Please design the side cover of a bench robot's column, on the side where a pipette rack grows out. Measure from the column's mid-plane, its axis (y) and the bench (z).

The side view has corners (y, z, radius): (-108, 60, 0), (96, 60, 0), (96, 460, 85), (-52, 460, 290), (-166, 411, 32), (-78, 311, 40). The foot covers all below z = 76. Front and back covers, 2.5 thick, lie 3 inside that line; their edges end on an upright cylinder of radius 374.5, 61.5 out at y = 0. This part must trap them.

Boards inside reach 55 out. The spine's back is 33 out, with M3 threads at y ±12, z = 406. The rack's root ends 78.5 out, with M3 threads at y = 0, z = 243 ±12.5; its tongue, 51 wide and 15 high, passes outward at z = 243. The rack's hinge on that tongue is 53 across and starts 82.5 out. An oval cap, 88 x 64 at z = 426, plugs into 5 mm rubber sockets at (±28, 426) and (±14, 440).

The rack's weight stays on the root. The cover must come off from outside, once the rack is off its hinge. 400 a year.

A large curved cover at 400 a year suits injection moulding, and PC-ABS V0 is right around electronics. I make it a dish with 2.5 mm walls, bowed to a 380 mm radius so that the big face does not look or feel slack.

Its rim is 8 mm deep and laps the front and back covers by 2.5 mm. Nine pins inside the rim stand behind them, so they need no screws along their edges.

A neck, about 60 by 40 mm at its end, reaches out to 81 mm and rests on the rack's root. Two countersunk screws hold it there, above and below a 52 by 17 mm window for the tongue. Two more screws sit in deep wells whose floors stand on the spine; the cap hides them. All four come out from outside, the neck's two only once the rack is off its hinge, which stands 1.5 mm off the neck. Neck, wells and pins draw in one direction, with draft, and the neck's inside corners are rounded.

The part in build123d (millimetres):

```python
"""Rack cheek."""

import math
from functools import cache
from build123d import *

RACK_Z = 243
CLEAR = {2: 2.4, 2.5: 2.9, 3: 3.4, 4: 4.5, 5: 5.5, 6: 6.6}
SUNK_HEAD = 2.24  # ISO 10642 head across, in diameters
PEG_SOCKET = (2.5, 5, 4)
WALL, THIN_WALL, DRAFT = 2.5, 2, 1
PLINTH_TOP = 76
GLUE = 0.1
COLUMN = [(-108, 60, 0), (96, 60, 0), (96, 460, 85), (-52, 460, 290), (-166, 411, 32), (-78, 311, 40)]
CHEEK_X, CHEEK_R, CHEEK_RIM, CHEEK_EDGE = 67, 380, 8, 4
BAND_INSET = 3
BAND_STOPS = [0.3, 0.42, 0.56, 0.64, 0.72, 0.79, 0.88, 0.97, 0.19]  # round the side view
CAP_Z = 426
CAP_PEGS = [(-28, CAP_Z), (28, CAP_Z), (-14, CAP_Z + 14), (14, CAP_Z + 14)]
SOCKET, SOCKET_X = (62, 42), 81  # neck of the rack on its cheek
SPINE_X = -8
SPINE_T = 25
SPINE_BACK = SPINE_X - SPINE_T
TOP_Z = 399
TOP_T = 14
TOP_MID = TOP_Z + TOP_T / 2
CHEEK_SCREW_Y = 12
FORK_SLOT = 17
TONGUE_R = 25.5
ROOT_SCREWS = [(0, -12.5), (0, 12.5)]
CUT, KEEP = Mode.SUBTRACT, Mode.INTERSECT
X = Vector(1, 0, 0)
Z = Vector(0, 0, 1)


def facing(point, way):
    """The place at a point whose z axis points this way."""
    return Plane(origin=point, z_dir=way).location


def slab(x0, x1, y0, y1, z0, z1):
    return Solid.make_box(x1 - x0, y1 - y0, z1 - z0, Plane(origin=(x0, y0, z0)))


def rod(point, way, d, length, taper=0):
    """A round bar from a point; it narrows by the taper, in degrees a side."""
    plane, end = Plane(origin=point, z_dir=way), d / 2 - length * math.tan(math.radians(taper))
    return Solid.make_cone(d / 2, end, length, plane) if taper else Solid.make_cylinder(d / 2, length, plane)


def turned(profile):
    """A solid of revolution about z through (radius, z)."""
    return Solid.revolve(Face(Wire.make_polygon([(r, 0, z) for r, z in profile])), 360, Axis.Z)


def sunk(d, depth):
    """A clearance hole below z = 0 for an ISO 10642 screw."""
    head, hole = SUNK_HEAD * d / 2, CLEAR[d] / 2
    return turned([(0, 0), (head, 0), (hole, hole - head), (hole, -depth), (0, -depth)])


def outline(corners, inset=0, least=4):
    """A closed line of straights and arcs round counter-clockwise corners (x, y, radius), set in all round."""
    points, bends = [Vector(x, y) for x, y, _ in corners], []
    for k, (_, _, radius) in enumerate(corners):
        a, b = (points[k] - points[k - 1]).normalized(), (points[(k + 1) % len(points)] - points[k]).normalized()
        turn = math.atan2(a.cross(b).Z, a.dot(b))
        inward = Z.cross(a + b).normalized()
        tip = points[k] + inward * (inset / math.cos(turn / 2))
        r = max(radius - math.copysign(1, turn) * inset, min(radius, least)) if radius else 0
        reach = r * math.tan(abs(turn) / 2)
        bends.append((tip - a * reach, tip + inward * math.copysign(r / math.cos(turn / 2) - r, turn), tip + b * reach))
    edges = []
    for (start, middle, end), after in zip(bends, bends[1:] + bends[:1]):
        if (end - start).length > 1e-6:
            edges.append(Edge.make_three_point_arc(start, middle, end))
        if (after[0] - end).length > 1e-6:
            edges.append(Edge.make_line(end, after[0]))
    return Wire(edges)


def oblong(x0, x1, y0, y1, radius=0):
    return [(x0, y0, radius), (x1, y0, radius), (x1, y1, radius), (x0, y1, radius)]


def prism(corners, low, high, taper=0, inset=0, plane=Plane.XY):
    """The outline drawn up from low to high; it narrows toward high by the taper."""
    way = plane.z_dir * (high - low)
    body = Solid.extrude(plane * Pos(0, 0, low) * Face(outline(corners, inset)), way)
    if not taper:
        return body
    sides = [face for face in body.faces() if abs(face.normal_at().dot(plane.z_dir)) < 0.5]
    return body.draft(sides, Plane(plane.origin + plane.z_dir * low, z_dir=way), taper)


def creases(shape, inner=False):
    """The sharp outside edges of a shape, or its sharp inside corners."""
    normals = {}
    for face in shape.faces():
        for edge in face.edges():
            normals.setdefault(edge, []).append(face.normal_at(edge @ 0.5))
    sharp = [(edge, pair[0] - pair[-1]) for edge, pair in normals.items() if pair[0].get_angle(pair[-1]) > 30]
    return [edge for edge, across in sharp if shape.is_inside(edge @ 0.5 + across * 0.1) == inner]


CHEEK_AXIS = CHEEK_X - CHEEK_R


def cheek_drum(inset):
    return Pos(CHEEK_AXIS, 0) * Rot(0, 0, 180) * rod((0, 0, 0), Z, 2 * (CHEEK_R - inset), 500)


def cheek_x(y, inset=0):
    return CHEEK_AXIS + math.sqrt((CHEEK_R - inset) ** 2 - y * y)


@cache
def cheek_skin(inset):
    with BuildPart() as skin:
        add(prism(COLUMN, 20, 80, DRAFT, inset - 0.4, Plane.YZ))
        add(cheek_drum(inset), mode=KEEP)
        face = skin.faces().sort_by(SortBy.AREA)[-2:].sort_by(Axis.X)[-1]
        fillet([e for e in face.edges() if e.center().Z > COLUMN[0][1] + 5], CHEEK_EDGE - inset)
    return skin.part


def cheek_dish():
    """A cheek with its rim, the pins that stand behind the front and back covers, and the holes of the cap's sockets."""
    path = Plane.YZ * outline(COLUMN, BAND_INSET + WALL + 2.1)
    with BuildPart() as dish:
        add(cheek_skin(0))
        add(cheek_skin(WALL), mode=CUT)
        add(cheek_drum(CHEEK_RIM), mode=CUT)
        add(slab(0, 100, -200, 200, 0, PLINTH_TOP), mode=CUT)
        for _, y, z in (path @ part for part in BAND_STOPS):
            add(rod((cheek_x(y, WALL / 2), y, z), -X, 3.6, CHEEK_RIM, DRAFT))
        for y, z in CAP_PEGS:
            add(rod((CHEEK_X + 1, y, z), -X, PEG_SOCKET[1] + GLUE, 10), mode=CUT)
    return dish.part


def screw_well(cheek, y, z, floor):
    """A well under the cap, whose floor stands on x = floor."""
    top = cheek_x(y, WALL / 2)
    return (cheek + rod((floor, y, z), X, 10.5, top - floor, -DRAFT)) - rod((floor + THIN_WALL, y, z), X, 6.5, 40, -DRAFT) - rod((floor - 1, y, z), X, CLEAR[3], 4)


def socket_skin(inset):
    """The neck from which the rack grows."""
    wide, high = SOCKET
    with BuildPart() as neck:
        add(prism(oblong(-wide / 2, wide / 2, RACK_Z - high / 2, RACK_Z + high / 2, high / 2 - 1), CHEEK_X - 7, SOCKET_X - inset, 6, inset - 1, Plane.YZ))
        fillet(neck.faces().sort_by(Axis.X)[-1].edges(), 3.2 - inset)
    return neck.part


@cache
def make_rack_cheek():
    dish = cheek_dish()
    for side in (-1, 1):
        dish = screw_well(dish, side * CHEEK_SCREW_Y, TOP_MID, -SPINE_BACK)
    with BuildPart() as cheek:
        add(dish)
        add(socket_skin(0) - cheek_drum(WALL / 2))
        fillet([e for e in creases(cheek.part, inner=True) if e.center().X > CHEEK_X - WALL and abs(e.center().Z - RACK_Z) < SOCKET[1]], WALL / 2)
        add(socket_skin(WALL), mode=CUT)
        add(prism(oblong(-TONGUE_R - 0.5, TONGUE_R + 0.5, RACK_Z - FORK_SLOT / 2, RACK_Z + FORK_SLOT / 2, 1), SOCKET_X - 6, SOCKET_X + 1, -DRAFT, plane=Plane.YZ), mode=CUT)
        for y, z in ROOT_SCREWS:
            add(facing((SOCKET_X, y, RACK_Z + z), X) * sunk(3, 4), mode=CUT)
    return mirror(cheek.part, Plane.YZ)


result = make_rack_cheek()
```
